Needed: the first gear of an air hoist, which must also slip when the hoist is overloaded. It sits on the cone of a hub. Distances are from the hub's rim face, beside the cone's large end.

- Hub cone: 81 mm at 0, 67 mm at 14 mm, hardened steel.
- Motor pinion: 14 teeth, module 1, 20°, shift +0.3, teeth from −1.5 to 17.5 mm. Centre distance 54 mm.
- A disc spring, 80 mm outside, presses the gear toward the rim with about 4 kN. Its outer edge bears 15 mm from the rim.
- Normal torque 31 N m, slipping at 47 N m, at about 420 rpm, both ways.
- The teeth of a neighbouring pinion come to 49.4 mm from this axis.
- Splash oil.
- 1,500 a year, no adjustment after the bench setting.

Tooth count first: 2 × 54 − 14 = 94 teeth, shifted −0.3 to suit the pinion, 95.4 mm over the tips, which clears the neighbouring pinion by 1.7 mm. The face is 14 mm, so the pinion overlaps it at both ends. At slip the tooth force is 47 / 0.047 = 1.0 kN, light for that width.

The bore is the clutch. It matches the hub's taper, 80 mm down to 66 mm, and stands 1 mm off the rim so that it seats on the cone alone. The half-angle is 26.6°, far steeper than the friction angle, so the cone can't jam after a slip. The price is friction: 47 N m from 4 kN needs about 0.14 on the cone alone, hence the bench setting.

Between tooth root and the cone's large end 5.4 mm of metal remains against bursting. There is no hub, keyway or web, just a ring with a flat face for the spring. It is 16MnCr5, turned, hobbed and carburized; then the cone is ground.

The model, in FreeCAD:

```python
"""Clutch gear, about the Z axis. The hub's rim face is at z = 78.5; the brief's distances run from there toward -Z."""

from math import acos, cos, degrees, pi, radians, sin, tan
import FreeCAD as App
import Part
from FreeCAD import Vector


def polar(r, angle):
    return r * cos(radians(angle)), r * sin(radians(angle))


CLUTCH_GEAR = (1, 94, -0.3)
BACKLASH = 0.1
FIRST_STAGE = (63.5, 77.5)


def tip_d(gear):
    return gear[0] * (gear[1] + 2 + 2 * gear[2])


CONE = (66, 80)
CHAMFER = 0.5


def tooth_gaps(gear, start, end):
    """The gaps between involute teeth of 20 degrees, with a tooth on the X axis."""
    module, teeth, shift = gear
    pitch_r, pressure = module * teeth / 2, radians(20)
    base, root, tip = pitch_r * cos(pressure), pitch_r + module * (shift - 1.25), tip_d(gear) / 2 + 0.1

    def side(r):
        roll = acos(base / r)
        return degrees((module * (pi / 2 + 2 * shift * tan(pressure)) - BACKLASH / 2) / (2 * pitch_r) + tan(pressure) - pressure - tan(roll) + roll)

    radii = [root + (tip - root) * (k / 5) ** 1.5 for k in range(6)]
    flanks = [
        [Vector(*polar(r, side(r)), start) for r in radii],
        [Vector(*polar(r, 360 / teeth - side(r)), start) for r in radii],
    ]
    outer = Vector(*polar(tip + module, 180 / teeth), start)

    first, second = Part.BSplineCurve(), Part.BSplineCurve()
    first.interpolate(flanks[0])
    second.interpolate(flanks[1][::-1])
    outline = Part.Wire([
        first.toShape(),
        Part.makeLine(flanks[0][-1], outer),
        Part.makeLine(outer, flanks[1][-1]),
        second.toShape(),
        Part.makeLine(flanks[1][0], flanks[0][0]),
    ])
    gap = Part.Face(outline).extrude(Vector(0, 0, end - start))
    return [gap.rotated(Vector(0, 0, 0), Vector(0, 0, 1), 360 * i / teeth) for i in range(teeth)]


tip_r = tip_d(CLUTCH_GEAR) / 2
bottom, top = FIRST_STAGE

profile = Part.makePolygon([
    Vector(CONE[0] / 2, 0, bottom),
    Vector(tip_r - CHAMFER, 0, bottom),
    Vector(tip_r, 0, bottom + CHAMFER),
    Vector(tip_r, 0, top - CHAMFER),
    Vector(tip_r - CHAMFER, 0, top),
    Vector(CONE[1] / 2, 0, top),
    Vector(CONE[0] / 2, 0, bottom),
])
blank = Part.Face(profile).revolve(Vector(0, 0, 0), Vector(0, 0, 1), 360)

result = blank.cut(tooth_gaps(CLUTCH_GEAR, *FIRST_STAGE))
Part.show(result)
```
